In a reversible ratchet wrench this piece turns the socket. Heights are from the head's middle plane, socket below.

- Head: Ø13 bore above a roof at 2.6, up to 4.75; Ø14.8 below the roof; Ø15 below −1.8. Entry from below. A retaining ring, inside Ø13.8, then supports it at −3.3.
- Pawl, −2.1 to 2.5: 14 right-angled teeth, 5° apart, pitch radius 7.17. It brings 50 N m and 10.4 kN of side thrust.
- Dust cap, −2.9 to −2.14: inner edge at radius 7.54, to be kept from sliding inward.
- Socket: square 9.44 to 9.53, at least 39 HRC; hole 11 deep, recess 5.5 from the shoulder.
- Ø4.5 ball: trapped 0.7 to 1.1 proud, able to sink flush.
- Release pin Ø3.88 with Ø5.98 button, whose underside moves from 2.8 to 0.4; below it a Ø5.1 spring, 6.3 long.
- Oily; 8,000 a year.

The side thrust would ruin the tooth tips, so two journals take it: a 12.92 mm hub above the teeth and a 14.92 mm collar below. Both are ground and have 0.08 mm of play. The 72 teeth, 14.55 mm across, stay clear of the bore. The collar also blocks the dust cap's way out.

I turn the piece from 42CrMo4 bar, mill the square to 9.5 mm and shape the teeth. The collar is larger than the teeth, so a groove 0.5 mm wide gives the cutter its run-out. A chamfer above the teeth eases the pawl aside at entry.

Induction hardening gives about 50 HRC. The rim of the ball's hole is shielded and stays near 30, below the 39 asked, because it is staked inward to a 3.95 mm mouth. That traps the 4.5 mm ball 1 mm proud. The square's flats run out in 0.76 mm radii. The stepped bore guides pin, spring and button, and its upper step stops the button.

The model, in CadQuery:

```python
"""Drive gear."""

from math import cos, pi, radians, sin, tan
import cadquery as cq

HEAD_T = 9.5
HEIGHT = 22.4
TOP = HEAD_T / 2
HUB_BORE = 13
COLLAR_BORE = 15
ROOF = 2.6
SLOT_W = 0.85
RING_SLOT_Z = -4.15
GROUND_PLAY = 0.08
END_PLAY = 0.1
EDGE, POINT = 0.3, tan(radians(31))  # a broken edge; the slope of a twist drill's cone
TEETH, PITCH_R, GEAR_D, ROOT_R = 72, 7.15, 14.55, 0.05
PITCH = 360 / TEETH
VEE = pi * PITCH_R / TEETH / 2  # from the pitch circle to where two right-angled flanks meet
COLLAR_D, COLLAR_T, RELIEF_D, RELIEF_W = COLLAR_BORE - GROUND_PLAY, 1, 13.7, 0.5  # the plain journal on the drive side, and the teeth's run-out
DRUM_TOP, COLLAR_Z = ROOF - END_PLAY, RING_SLOT_Z + SLOT_W
DRUM_Z = COLLAR_Z + COLLAR_T + RELIEF_W
HUB_D, HUB_TOP, DISH_D, DISH_DEPTH = HUB_BORE - GROUND_PLAY, TOP + 0.1, 9.6, 1.5
SQUARE, SQUARE_CORNERS, SQUARE_END, SQUARE_L, SQUARE_LEAD, BALL_SET = 9.5, 12.5, 9.3, 10.5, 0.9, 5.5  # ISO 1174-1 driving square, 3/8 in
SHOULDER_Z, SQUARE_ROOT_R, SHANK_R = -5.5, 0.76, 0.4  # the flats and the shank run out in radii
TIP_Z, BALL_Z = SHOULDER_Z - SQUARE_L, SHOULDER_Z - BALL_SET
STAKE_D = 5.6
STAKE_DEPTH = 0.15
MOUTH_D = 3.95
BALL_HOLE, BALL_HOLE_DEPTH, LIP = 4.6, 3.7, 0.55
BUTTON_BORE, SPRING_BORE, PIN_BORE, SPRING_SEAT = 6.1, 5.3, 4, -3.5
BUTTON_TOP = TIP_Z + HEIGHT
BUTTON_H = 3.6
STROKE = 2.4
BUTTON_Z = BUTTON_TOP - BUTTON_H
WEDGED = 4


def polar(r, angle):
    return r * cos(radians(angle)), r * sin(radians(angle))


def teeth(pitch_r, inner, length):
    """Right-angled teeth all round, with radii at their inner corners."""
    return (
        cq.Workplane("XY")
        .polyline([polar(pitch_r + VEE * (-1) ** k, k * PITCH / 2) for k in range(2 * TEETH)])
        .close()
        .extrude(length)
        .edges("|Z")
        .filter(lambda e: (e.Center().x ** 2 + e.Center().y ** 2) ** 0.5 < pitch_r)
        .fillet(inner)
    )


def gear_teeth():
    return teeth(PITCH_R, ROOT_R, DRUM_TOP - DRUM_Z).rotate((0, 0, 0), (0, 0, 1), WEDGED)


stop = BUTTON_Z - STROKE  # the button bottoms here
gear = (
    cq.Workplane("XZ")
    .moveTo(SQUARE_END / 2, TIP_Z)
    .lineTo(SQUARE_CORNERS / 2, TIP_Z + SQUARE_LEAD)
    .lineTo(SQUARE_CORNERS / 2, COLLAR_Z - SHANK_R)
    .tangentArcPoint((SHANK_R, SHANK_R))
    .lineTo(COLLAR_D / 2, COLLAR_Z)
    .lineTo(COLLAR_D / 2, DRUM_Z - RELIEF_W)
    .lineTo(RELIEF_D / 2, DRUM_Z - RELIEF_W)
    .lineTo(RELIEF_D / 2, DRUM_Z)
    .lineTo(GEAR_D / 2, DRUM_Z)
    .lineTo(GEAR_D / 2, DRUM_TOP - EDGE)
    .lineTo(GEAR_D / 2 - EDGE, DRUM_TOP)
    .lineTo(HUB_D / 2, DRUM_TOP)
    .lineTo(HUB_D / 2, HUB_TOP - EDGE)
    .lineTo(HUB_D / 2 - EDGE, HUB_TOP)
    .lineTo(DISH_D / 2, HUB_TOP)
    .lineTo(BUTTON_BORE / 2, HUB_TOP - DISH_DEPTH)
    .lineTo(BUTTON_BORE / 2, stop)
    .lineTo(SPRING_BORE / 2, stop)
    .lineTo(SPRING_BORE / 2, SPRING_SEAT)
    .lineTo(PIN_BORE / 2, SPRING_SEAT)
    .lineTo(PIN_BORE / 2, TIP_Z)
    .close()
    .revolve(360, (0, 0, 0), (0, 1, 0))
)

# teeth; the turned drum takes their points off
gaps = cq.Workplane("XY").circle(GEAR_D).extrude(DRUM_TOP - DRUM_Z).cut(gear_teeth())
gear = gear.cut(gaps.translate((0, 0, DRUM_Z)))

# square
flat = (
    cq.Workplane("XY")
    .box(SQUARE, 2 * SQUARE, 2 * SQUARE_L)
    .edges("|Y")
    .fillet(SQUARE_ROOT_R)
    .translate((SQUARE, 0, SHOULDER_Z - SQUARE_L))
)
for angle in (0, 90, 180, 270):
    gear = gear.cut(flat.rotate((0, 0, 0), (0, 0, 1), angle))

# the ball's hole; a ring punch pushes its rim inward
r = BALL_HOLE / 2
rim = [(STAKE_D / 2, 0), (STAKE_D / 2, STAKE_DEPTH), (MOUTH_D / 2, STAKE_DEPTH), (r, STAKE_DEPTH + LIP)]
ball_hole = (
    cq.Workplane("XY", origin=(0, -SQUARE / 2, BALL_Z))
    .polyline([(0, 0), *rim, (r, BALL_HOLE_DEPTH), (0, BALL_HOLE_DEPTH + r * POINT)])
    .close()
    .revolve(360, (0, 0, 0), (0, 1, 0))
)

result = gear.cut(ball_hole)
```
